We need the rear end of a servo motor, which supports the sliding bearing and carries the encoder and its cover. Take all stations rearwards from the face that meets the housing.

- Housing: bore 122 mm, free for 6.5 mm; four M6 threads on a 136 mm circle, 13.5° anticlockwise of the diagonals as seen from the rear. Its outline is a cross, 130 mm over the arms, which are 84 mm wide. Its corners are cut back to 64 mm from the axis for bolts that pass there.
- Bearing: 47 mm outside, from -7 to 7 mm. It must slide as the motor warms, pushed forwards by a wave spring, 46.6 mm across, that gives 130 N at 2 mm.
- Shaft: a 16 mm neck passes through.
- Encoder cover: bore 76 mm, its face at 12 mm, four M4 screws on a 92 mm circle on the diagonals, 7 mm deep.
- Encoder's mounting spring: two M3 screws 29.5 mm either side of the axis, seats at 16 mm.

The bearing carries 161 N. Both joints must hold IP65. Yearly need: 20,000.

Spigots on both sides, a boss and raised seats would mean heavy milling from plate. I die-cast the shield in A380 and turn the fits from each side.

The web is 4 to 4.6 mm thick, with eight ribs between the bearing's boss and the outer ring. The boss is 56 mm across, which leaves about 4.5 mm of wall round the bearing. Its seat is 47.015 mm, loose enough to slide, and ends at 9 mm. That leaves the spring its 2 mm behind the bearing, over a floor 3.6 mm thick. A 22 mm hole clears the shaft's neck.

Each spigot has a groove for a 1.5 mm O-ring, squeezed to 1.15 mm. The outline follows the housing's cross, so the corners stay open for the bolts. Two pads rise to 16 mm for the encoder's spring, and local bosses under the web give the M4 threads their depth.

The part in CadQuery (millimetres):

```python
"""Rear shield."""

import math
import cadquery as cq

FRAME = 130
FLANGE_T = 14
TIE_R = 68
TIE_ANGLE = 58.5
TIE_HOLE = 6.6
TIE_CBORE = 10.5
TIE_SINK = 6.5
HOUSING_L, ARM_W, CORNER_FLAT = 140, 84, 64  # the corners clear an ISO 7089 washer on each M8 bolt
BORE = 122
SHIELD_T = 12
HOUSING_END = FLANGE_T + HOUSING_L
STOCK, DRAFT_OUT, DRAFT_IN = 0.6, 1, 2.5
SPIGOT_L, SPIGOT_PLAY, SPIGOT_BORE, LEAD_IN = 5.5, 0.04, 116, 0.6
GROOVE_FROM = 1.6
GROOVE_W = 2
GROOVE_DEPTH = 1.15
REAR_WEB_Z = 8
POCKET_RIM, POCKET_FROM_D, POCKET_FROM_X, POCKET_DEPTH, TIE_BOSS_D = 2, 124.6, 15.5, 9, 13.8
POCKET_TO = FRAME / 2 - POCKET_RIM
REAR_BEARING = (20, 47, 14, 28.6)
REAR_BEARING_AT = 147
REAR_BOSS_D = 56
REAR_BOSS_Z = -8
WAVE_ROOM = 2
SHIELD_HOLE = 22
REAR_SEAT_PLAY = 0.015
COVER_BORE = 76
EAR_R = 46
EAR_ANGLE = 45
SPRING_SEAT_Z = 16
SPRING_EAR_R = 29.5
PITCH = {2: 0.4, 3: 0.5, 4: 0.7, 5: 0.8, 6: 1}
COVER_TAP = (4, 8.5, 10)
SPRING_TAP = (3, 6.7, 7.5)


def polar(r, angle):
    return r * math.cos(math.radians(angle)), r * math.sin(math.radians(angle))


def lean(depth, angle):
    return depth * math.tan(math.radians(angle))


def turned(points):
    """A round feature, from (radius, z)."""
    return cq.Workplane("XZ").polyline(points).close().revolve(360, (0, 0, 0), (0, 1, 0))


def tapped_hole(d, thread, drilled):
    """A blind tapped hole that runs down from z = 0 and ends in the drill's point."""
    core = (d - PITCH[d]) / 2
    return turned([(0, 0), (d / 2, 0), (d / 2, -thread), (core, -thread), (core, -drilled), (0, -drilled - lean(core, 20))])


def tapped_holes(tap, z, r, angle, count):
    """Tapped holes on a circle, down from z."""
    hole = tapped_hole(*tap).val()
    return (
        cq.Workplane("XY", origin=(0, 0, z))
        .polarArray(r, angle, 360, count)
        .eachpoint(lambda loc: hole.moved(loc), True)
    )


def spigot(d, z, way):
    """The turned outline of a spigot for a bore d, from its root at z: O-ring groove and lead-in."""
    r, floor = (d - SPIGOT_PLAY) / 2, d / 2 - GROOVE_DEPTH
    steps = [(r, 0), (r, GROOVE_FROM), (floor, GROOVE_FROM), (floor, GROOVE_FROM + GROOVE_W), (r, GROOVE_FROM + GROOVE_W), (r, SPIGOT_L - LEAD_IN), (r - LEAD_IN, SPIGOT_L)]
    return [(radius, z + way * step) for radius, step in steps]


def cross_outline():
    """The outline that housing and rear shield share: four arms, with the corners between them free for the mounting bolts."""
    end, side = FRAME / 2, ARM_W / 2
    root = CORNER_FLAT * math.sqrt(2) - side  # where an arm's side meets the corner's flat
    corner = [(end, side), (root, side), (side, root), (side, end)]
    points = []
    for _ in range(4):
        points += corner
        corner = [(-y, x) for x, y in corner]
    return cq.Sketch().polygon([*points, points[0]])


def corner_pockets():
    """The pockets that core out one of the shield's corners, between its spigot and the screw's boss."""
    side = ARM_W / 2 - POCKET_RIM
    tie = polar(TIE_R, TIE_ANGLE)
    mouths = (
        cq.Sketch()
        .polygon([
            (POCKET_FROM_X, POCKET_FROM_X),
            (POCKET_TO, POCKET_FROM_X),
            (POCKET_TO, side),
            (tie[0], side),
            (tie[0], POCKET_TO),  # no pocket beyond the boss
            (POCKET_FROM_X, POCKET_TO),
            (POCKET_FROM_X, POCKET_FROM_X),
        ])
        .circle(POCKET_FROM_D / 2, mode="s")
        .push([tie])
        .circle(TIE_BOSS_D / 2, mode="s")
        .reset()
        .vertices()
        .fillet(1)
        .reset()
    )
    return cq.Workplane("XY", origin=(0, 0, -STOCK)).placeSketch(mouths).extrude(POCKET_DEPTH, taper=2 * DRAFT_OUT)


WAVE_AT = REAR_BEARING_AT + REAR_BEARING[2]
REAR_SEAT_R, REAR_SEAT_FLOOR = (REAR_BEARING[1] + REAR_SEAT_PLAY) / 2, WAVE_AT + WAVE_ROOM - HOUSING_END
REAR_SEAT = [(REAR_SEAT_R + LEAD_IN, REAR_BOSS_Z), (REAR_SEAT_R, REAR_BOSS_Z + LEAD_IN), (REAR_SEAT_R, REAR_SEAT_FLOOR), (SHIELD_HOLE / 2 + 7, REAR_SEAT_FLOOR)]


def rear_shield_casting():
    room, boss, back, ring = SPIGOT_BORE / 2, REAR_BOSS_D / 2, SHIELD_T + STOCK, COVER_BORE / 2
    plate = cross_outline().vertices().fillet(1.2).reset()
    casting = cq.Workplane("XY", origin=(0, 0, -STOCK)).placeSketch(plate).extrude(back + STOCK, taper=DRAFT_OUT)

    # spigot, ribbed room and bearing boss
    casting = casting.union(turned([(0, 0), (BORE / 2 + STOCK + 0.2, 0), (BORE / 2 + STOCK, -SPIGOT_L), (0, -SPIGOT_L)]))
    ribs = (
        cq.Workplane(cq.Plane((0, 0, REAR_WEB_Z + 1), (1, 0, 0), (0, 0, -1)))
        .polarArray((boss + room) / 2, 0, 360, 8)
        .rect(room - boss + 6, 4)
        .extrude(REAR_WEB_Z + 1, taper=DRAFT_IN)
        .polarArray(EAR_R, EAR_ANGLE, 360, 4)
        .circle(4.5)
        .extrude(REAR_WEB_Z + 1, taper=DRAFT_IN)
    )
    hollow = (
        turned([(0, REAR_WEB_Z), (room - 0.6, REAR_WEB_Z), (room, -SPIGOT_L), (0, -SPIGOT_L)])
        .edges(">Z")
        .fillet(2)
        .cut(ribs)
    )
    bearing_boss = (
        turned([(0, REAR_BOSS_Z), (boss, REAR_BOSS_Z), (boss + 0.7, REAR_WEB_Z + 0.5), (0, REAR_WEB_Z + 0.5)])
        .edges("<Z")
        .fillet(1)
    )
    casting = casting.cut(hollow).union(bearing_boss)
    casting = casting.cut(turned([
        (0, REAR_BOSS_Z),
        (REAR_SEAT_R - STOCK + 0.2, REAR_BOSS_Z),
        (REAR_SEAT_R - STOCK - 0.45, REAR_SEAT_FLOOR - STOCK),
        (REAR_SEAT[-1][0] + 1, REAR_SEAT_FLOOR - STOCK),
        (REAR_SEAT[-1][0] + 0.8, REAR_SEAT_FLOOR + 0.3),
        (SHIELD_HOLE / 2 + 0.2, REAR_SEAT_FLOOR + 0.3),
        (SHIELD_HOLE / 2, back),
        (0, back),
    ]))

    # spigot for the cover, and two seats for the encoder's spring
    casting = casting.union(turned([(ring - 4.4, SHIELD_T), (ring + STOCK + 0.2, SHIELD_T), (ring + STOCK, SHIELD_T + SPIGOT_L), (ring - 4, SHIELD_T + SPIGOT_L)]))
    spring_seats = (
        cq.Workplane("XY", origin=(0, 0, SHIELD_T))
        .polarArray(SPRING_EAR_R + 1.5, 0, 360, 2)
        .slot2D(3 + 8.4, 8.4)
        .extrude(SPRING_SEAT_Z - SHIELD_T, taper=2 * DRAFT_IN)
    )
    casting = casting.union(spring_seats)

    # the corners' pockets
    pockets = corner_pockets()
    for i in range(4):
        casting = casting.cut(pockets.rotate((0, 0, 0), (0, 0, 1), 90 * i))
    return casting


# turned: both faces with their spigots, and the bearing seat
shield = (
    rear_shield_casting()
    .cut(turned([(FRAME, 0), *spigot(BORE, 0, -1), (FRAME, -SPIGOT_L)]))
    .cut(turned([(FRAME, SHIELD_T), *spigot(COVER_BORE, SHIELD_T, 1), (FRAME, SHIELD_T + SPIGOT_L)]))
    .cut(turned([(0, REAR_BOSS_Z), *REAR_SEAT, (0, REAR_SEAT_FLOOR)]))
)

# screw holes
shield = (
    shield.copyWorkplane(cq.Workplane("XY", origin=(0, 0, SHIELD_T)))
    .polarArray(TIE_R, TIE_ANGLE, 360, 4)
    .cboreHole(TIE_HOLE, TIE_CBORE, TIE_SINK)
    .cut(tapped_holes(COVER_TAP, SHIELD_T, EAR_R, EAR_ANGLE, 4))
    .cut(tapped_holes(SPRING_TAP, SPRING_SEAT_Z, SPRING_EAR_R, 0, 2))
)

result = shield
```
